Gear blanks with a 120 mm bore and 200 mm face are centred and held down on a hobbing machine's fixture by this arbor, of which 12 are made a year. Below the fixture's face there is a 90 mm pilot bore 22 mm deep and then an M80 x 4 thread down to 90 mm; above it an M80 x 4 nut, 64 mm high, clamps the blank, and the 60 degree point of an upper steady comes down to 265 mm above the face and presses with up to 35 kN. The blank rests on a face 640 mm across, the hob can lift it with 17 kN at 900 mm radius, and the arbor is changed with a spanner when no blank is on it.

The arbor has to locate the blank and keep it from tipping. Leaving the blank's weight aside, the nut must hold 17 x (900 + 320)/320 = 65 kN. At the thinnest place between the two threads, the 74 mm reliefs, that is 15 N/mm², so tempered 42CrMo4 has ample reserve for tightening.

It screws into the fixture until the shoulder under its 120 mm seat meets the face; the 90 mm pilot, with 0.03 mm of play, centres it there. The seat ends at 195 mm, 5 mm below the blank's top, so that the nut bears on the blank and not on the arbor. With only 0.05 mm of play, a blank that is let down would catch on a sharp upper edge, so the seat has a lead-in chamfer there, 10 mm long and 3 mm deep. The pilot's lower edge has a chamfer of 1 mm; a sharp one would catch on the rim of its bore as the arbor is screwed in, for the thread guides it only to some tenths of a millimetre.

Two flats, 110 mm across, take the spanner. They lie halfway up the seat and leave it round at both ends, where it guides the bore.

The top is at 281 mm, with a centre hole 16 mm deep to meet the steady's point. A like hole at the foot lets pilot and seat be ground between centres, true to each other. In a plain corner between pilot and shoulder the wheel would leave a radius that holds the shoulder off the fixture's face, so the pilot has a groove 3 mm wide and 0.5 mm deep right under the shoulder, where the wheel runs out.

The part in CadQuery (millimetres):

```python
"""Work arbor."""

from math import radians, tan
import cadquery as cq

SIDES = (-1, 1)
PLAY = 0.05  # of the seat in the blank's bore
STAY_HEIGHT = 865
WORK_FACE = 200
FIXTURE_HEIGHT = 600
ARBOR_THREAD = 80
ARBOR_PILOT = (90, 20)
WORK_BORE = 120
CENTRE_DEPTH = 16
ARBOR_FLATS = 110
SEAT_LEAD = (10, 3)  # length and depth of the chamfer that leads the blank on
PILOT_LEAD = 1
UNDERCUT = (3, 0.5)  # width and depth of the groove where the grinding wheel runs out

ARBOR_TOP = STAY_HEIGHT - FIXTURE_HEIGHT + CENTRE_DEPTH
ARBOR_THREADS = [(-85, -ARBOR_PILOT[1] - 10), (WORK_FACE + 5, WORK_FACE + 72)]
ARBOR_FLATS_Z = (WORK_FACE / 2 - 18, WORK_FACE / 2 + 18)

(foot, neck), (collar, top) = ARBOR_THREADS
lead = 3
thread = ARBOR_THREAD / 2
relief = thread - 3
pilot = (ARBOR_PILOT[0] - 0.03) / 2
journal = (WORK_BORE - PLAY) / 2
tail = 70 / 2
centre = CENTRE_DEPTH * tan(radians(30))

# half section (radius, z), with the lathe centres at both ends
profile = [
    (0, foot + CENTRE_DEPTH),
    (centre, foot),
    (thread - lead, foot),
    (thread, foot + lead),
    (thread, neck),
    (relief, neck),
    (relief, -ARBOR_PILOT[1]),
    (pilot - PILOT_LEAD, -ARBOR_PILOT[1]),
    (pilot, PILOT_LEAD - ARBOR_PILOT[1]),
    (pilot, -UNDERCUT[0]),
    (pilot - UNDERCUT[1], -UNDERCUT[0]),
    (pilot - UNDERCUT[1], 0),
    (journal, 0),
    (journal, collar - 10 - SEAT_LEAD[0]),
    (journal - SEAT_LEAD[1], collar - 10),
    (relief, collar - 10),
    (relief, collar),
    (thread, collar),
    (thread, top - lead),
    (thread - lead, top),
    (tail, top),
    (tail, ARBOR_TOP - lead),
    (tail - lead, ARBOR_TOP),
    (centre, ARBOR_TOP),
    (0, ARBOR_TOP - CENTRE_DEPTH),
]

arbor = cq.Workplane("XZ").polyline(profile).close().revolve(360, (0, 0), (0, 1))

# spanner flats
flats = (
    cq.Workplane("XY", origin=(0, 0, ARBOR_FLATS_Z[0]))
    .pushPoints([(s * ARBOR_FLATS * 3 / 4, 0) for s in SIDES])
    .rect(ARBOR_FLATS / 2, ARBOR_FLATS)
    .extrude(ARBOR_FLATS_Z[1] - ARBOR_FLATS_Z[0])
)

result = arbor.cut(flats)
```
